This is the front housing of a robot's camera module, 2,000 a year for classrooms, closed behind by a 1.6 mm back whose outer face and centre are the datum (z forward). It holds a 47.8 x 34.6 x 2.2 mm display panel, centred at x -1.6, with a 54.2 x 38.4 x 1.5 mm stick-on bezel over it, both fitted from the front, and an image sensor 6 mm square and 3 mm deep at y 25.5, its front at z 18.7, with a 5.4 mm lens barrel. A 52.6 x 37 mm circuit board comes in from behind with its front face at z 12.6; four 2.2 mm tapping screws through it at x ±23.6, y ±16.1 end at z 18, two USB-C sockets open to the left at y ±9.1, z 10, each on a tongue of the board 10.6 mm wide that reaches x -26.9, and a socket 9.9 mm wide opens to the right between z 6.8 and 11.6.

Pockets on both faces and openings in the sides call for a moulding, and ABS suits a handled case that gets knocked. The body is 57 x 41.2 mm with 1.6 mm walls, and its front is at 22.5 mm.

The panel drops in from the front onto a 1.4 mm shelf that supports its edges. A window in the shelf passes its lead, and the bezel closes the recess above it. Above the screen the case rises into a boss for the lens, where two ribs locate the sensor.

From behind, the board rests on four pads at z 12.6. The pads have 1.8 mm holes, into which the screws cut 5.4 mm of thread.

The USB windows are closed holes, so they need one slide in the mould. The right-hand window runs out to the rear rim instead, with edges leaning 3 degrees, which saves a second slide. The left wall is thinned to about 1 mm at the USB sockets, so the board can swing in with their mouths close to the skin.

The part in CadQuery (millimetres):

```python
"""Camera shell."""

import math
import cadquery as cq

DRAFT, SHUT_OFF = 0.6, 3  # degrees: on moulded walls, and on windows' edges, where the mould's halves shut on each other
CAMERA_W, CAMERA_H, CAMERA_D, CAMERA_CORNER, CAMERA_WALL = 57, 41.2, 22.5, 2.6, 1.6
BROW_HALF, BROW_TOP, BROW_CROWN, BROW_FLARE, BROW_D, LENS_Y, LENS_D = 9.6, 30.4, 0.8, 4.5, 20.3, 25.5, 5.4
SENSOR_BODY = (6, 3)
SENSOR_CORING = (5.9, 3.4)
BEZEL, BEZEL_T, BEZEL_CORNER, BEZEL_PLAY = (54.2, 38.4), 1.5, 1.4, 0.15
PANEL, PANEL_X = (47.8, 34.6, 2.2), -1.6  # the 240 x 320 panel, with its driver's ledge at the left end
PANEL_POCKET, SHELF_WINDOW, SHELF_T, LEAD_WAY = (52.6, 35), (40, 28), 1.4, 7.6  # a shelf backs the panel all round
SHELF_Z = CAMERA_D - BEZEL_T - PANEL[2] - 0.1
CAMERA_BOARD_T = 1
CAMERA_BOARD_Z = 12.6
CAMERA_SCREWS = (47.2, 32.2)
USB_TONGUE = 10.6
USB_Y = 9.1
USB_WINDOW = (9.4, 3.6)
PORT_WINDOW = (12.5, 5.2)
USB_C = (8.94, 7.35, 3.2)  # USB Type-C receptacle


def corners(x, y):
    return [(sx * x, sy * y) for sy in (-1, 1) for sx in (-1, 1)]


def block(width, height, z0, z1, at=(0, 0), corner=0, taper=DRAFT):
    """A drafted block along z, with rounded corners if asked."""
    outline = cq.Sketch().rect(width, height)
    if corner:
        outline = outline.vertices().fillet(corner)
    return cq.Workplane("XY", origin=(*at, z0)).placeSketch(outline).extrude(z1 - z0, taper=taper)


def lean(height, angle=DRAFT):
    return height * math.tan(math.radians(angle))


def camera_body(inset, z0, z1):
    """The case between two depths, so far inside its skin."""
    inset += lean(z0 - CAMERA_WALL)
    return block(CAMERA_W - 2 * inset, CAMERA_H - 2 * inset, z0, z1, corner=max(CAMERA_CORNER - inset, 0.8))


def brow_outline():
    """The raised lens boss, crowned on top, which flares into the top of the case."""
    foot, toe = CAMERA_H / 2 - 0.2, BROW_HALF + BROW_FLARE
    half = math.sqrt(0.5)
    mid_x, mid_y = toe - BROW_FLARE * half, foot + BROW_FLARE * (1 - half)
    outline = (
        cq.Workplane("XY")
        .moveTo(-toe, foot)
        .lineTo(-toe, foot - 1.3)
        .lineTo(toe, foot - 1.3)
        .lineTo(toe, foot)
        .threePointArc((mid_x, mid_y), (BROW_HALF, foot + BROW_FLARE))
        .lineTo(BROW_HALF, BROW_TOP)
        .threePointArc((0, BROW_TOP + BROW_CROWN), (-BROW_HALF, BROW_TOP))
        .lineTo(-BROW_HALF, foot + BROW_FLARE)
        .threePointArc((-mid_x, mid_y), (-toe, foot))
        .close()
    )
    return cq.Sketch().face(outline.val()).vertices(">Y").fillet(1.8)


CAMERA_BOSSES = corners(CAMERA_SCREWS[0] / 2, CAMERA_SCREWS[1] / 2)
CAMERA_PARTS_Z = CAMERA_BOARD_Z - CAMERA_BOARD_T
SENSOR_Z = BROW_D - CAMERA_WALL


def usb_window(y):
    """A USB-C mouth in the left wall."""
    mouth = cq.Plane(
        origin=(2.2 - CAMERA_W / 2, y, CAMERA_PARTS_Z - USB_C[2] / 2), xDir=(0, -1, 0), normal=(-1, 0, 0)
    )
    outline = cq.Sketch().rect(*USB_WINDOW).vertices().fillet(1.4)
    return cq.Workplane(mouth).placeSketch(outline).extrude(4, taper=-1)


def port_slot():
    """The four-way port stands flush in the right wall. Its window runs out to the rim, and a tongue of the back closes it"""
    return block(6, PORT_WINDOW[0], CAMERA_WALL, CAMERA_PARTS_Z + 0.1, at=(CAMERA_W / 2, 0), taper=SHUT_OFF)


def screen_pocket():
    """From the front: the bezel's recess, the panel's pocket with two stops, and the shelf's window with the way for the flat lead."""
    seat, lead_end = CAMERA_D - BEZEL_T, -PANEL_POCKET[0] / 2 + 0.1
    recess = block(
        BEZEL[0] + 2 * BEZEL_PLAY,
        BEZEL[1] + 2 * BEZEL_PLAY,
        seat,
        CAMERA_D,
        corner=BEZEL_CORNER + BEZEL_PLAY,
        taper=-DRAFT,
    )
    pocket = block(*PANEL_POCKET, SHELF_Z, seat, taper=-DRAFT)
    for side in (-1, 1):
        stop = (PANEL_X + PANEL[0] / 2 + BEZEL_PLAY + 3, side * PANEL[1] / 4)
        pocket = pocket.cut(block(6, 1.2, SHELF_Z, seat, at=stop))
    window = block(*SHELF_WINDOW, SHELF_Z - SHELF_T, SHELF_Z, corner=2, taper=-DRAFT)
    lead = block(10, LEAD_WAY, SHELF_Z - SHELF_T, SHELF_Z, at=(lead_end + 5, 0), taper=-DRAFT)
    return pocket.union(recess).union(window.union(lead))


def camera_room():
    """The hollow behind the screen's shelf, with its screw pads and the ribs beside the image sensor left standing."""
    front = SHELF_Z - SHELF_T
    room = camera_body(CAMERA_WALL, CAMERA_WALL, front).faces(">Z").edges().fillet(0.5)
    room = room.union(
        block(2 * (BROW_HALF - CAMERA_WALL), 14, CAMERA_WALL, front, at=(0, BROW_TOP - CAMERA_WALL - 7), corner=1)
    )
    for x, width in [(0, SENSOR_BODY[0] + 2 * BEZEL_PLAY)] + [(side * SENSOR_CORING[0], SENSOR_CORING[1]) for side in (-1, 1)]:
        room = room.union(block(width, 8.6, front, SENSOR_Z, at=(x, LENS_Y - 1.2), corner=0.3))
    for y in (-USB_Y, USB_Y):  # the wall is thin where the USB sockets slide in
        room = room.union(
            block(3, USB_TONGUE + 0.6, CAMERA_WALL, CAMERA_BOARD_Z, at=(0.95 - CAMERA_W / 2 + 1.5, y))
        )
    for at in corners(CAMERA_SCREWS[0] / 2 + 2, CAMERA_SCREWS[1] / 2 + 2):
        room = room.cut(block(8, 8, CAMERA_BOARD_Z, CAMERA_D, at=at, corner=2, taper=-DRAFT))
    for at in CAMERA_BOSSES:
        pilot = cq.Solid.makeCone(0.9, 0.82, SHELF_Z - CAMERA_BOARD_Z, pnt=cq.Vector(*at, CAMERA_BOARD_Z))
        room = room.union(cq.Workplane(obj=pilot))
    return room


def make_camera_shell():
    brow = (
        cq.Workplane("XY", origin=(0, 0, CAMERA_WALL))
        .placeSketch(brow_outline())
        .extrude(BROW_D - CAMERA_WALL, taper=DRAFT)
        .faces(">Z")
        .edges()
        .filter(lambda edge: edge.Center().y > CAMERA_H / 2)
        .fillet(0.5)
    )
    lens = (
        cq.Workplane("XY", origin=(0, LENS_Y, SENSOR_Z))
        .circle((LENS_D + 0.2) / 2)
        .extrude(BROW_D - SENSOR_Z)
    )
    return (
        camera_body(0, CAMERA_WALL, CAMERA_D)
        .faces(">Z")
        .edges()
        .fillet(0.5)
        .union(brow)
        .cut(camera_room())
        .cut(screen_pocket())
        .cut(lens)
        .cut(usb_window(-USB_Y))
        .cut(usb_window(USB_Y))
        .cut(port_slot())
    )


result = make_camera_shell()
```
